A dosing robot fills glass vials on the deck of a closed chemistry workstation, and this rack holds eight of them upright. Each vial is 27.5 mm across and 57 mm high with a 16.5 mm mouth, into which a 10.2 mm nozzle dips. The rack must have the standard microplate footprint of 127.76 x 85.48 mm, and it stands on two flat-topped posts, 20 mm across, at 50 mm either side of its centre on the long axis, each with an M6 thread in its top. It is fixed from above with M6 cap screws on washers 17 mm across and 3 mm thick, and nothing may stand above its top face but the vials. Solvents and powders get spilt on it. We need 40 a year.

The nozzle has (16.5 − 10.2) / 2 = 3.1 mm all round, so that is how far a vial's mouth may wander. Pockets of 28 mm leave 0.5 mm of play. At 15 mm deep they let a vial lean by about 0.5 × 57 / 15 = 1.9 mm at the mouth, which is safe.

Four pockets at 30.5 mm pitch fit the long side with 2.5 mm between them, or 1.5 mm at the lead-ins. The two rows stand 52 mm apart, which leaves a strip in the middle for the screws. Each screw sits in a 19 mm counterbore 12 mm deep: washer and head take 9 mm, so both stay below the top, and 8 mm of material remains under them.

The block is 20 mm high, so 5 mm is left under each vial. Acetal withstands most solvents and is kind to glass. Forty a year don't pay for a mould, so it is milled in two set-ups. A 0.5 mm cone at each pocket leads the vial in.

The part in CadQuery (millimetres):

```python
"""Vial rack. Microplate footprint to ANSI/SLAS 1"""

import cadquery as cq

VIAL_POSTS = (-50, 50)
VIAL_PITCH = (30.5, 52)
VIAL_RACK_H = 20
VIAL_D = 27.5
THREADS = {6: (1, 6.6, 11)}  # pitch, clearance hole, counterbore
LEAD_IN = 0.5
WIDE_WASHER_D = 17

result = (
    cq.Workplane("XY")
    .box(127.76, 85.48, VIAL_RACK_H, centered=(True, True, False))
    .edges("|Z")
    .fillet(3)
    .faces(">Z")
    .workplane(origin=(0, 0, 0))
    .rarray(VIAL_PITCH[0], VIAL_PITCH[1], 4, 2)
    .cskHole(VIAL_D + 0.5, VIAL_D + 0.5 + 2 * LEAD_IN, 90, depth=VIAL_RACK_H - 5)
    .faces(">Z")
    .workplane(origin=(0, 0, 0))
    .pushPoints([(x, 0) for x in VIAL_POSTS])
    .cboreHole(THREADS[6][1], WIDE_WASHER_D + 2, 12)
)
```
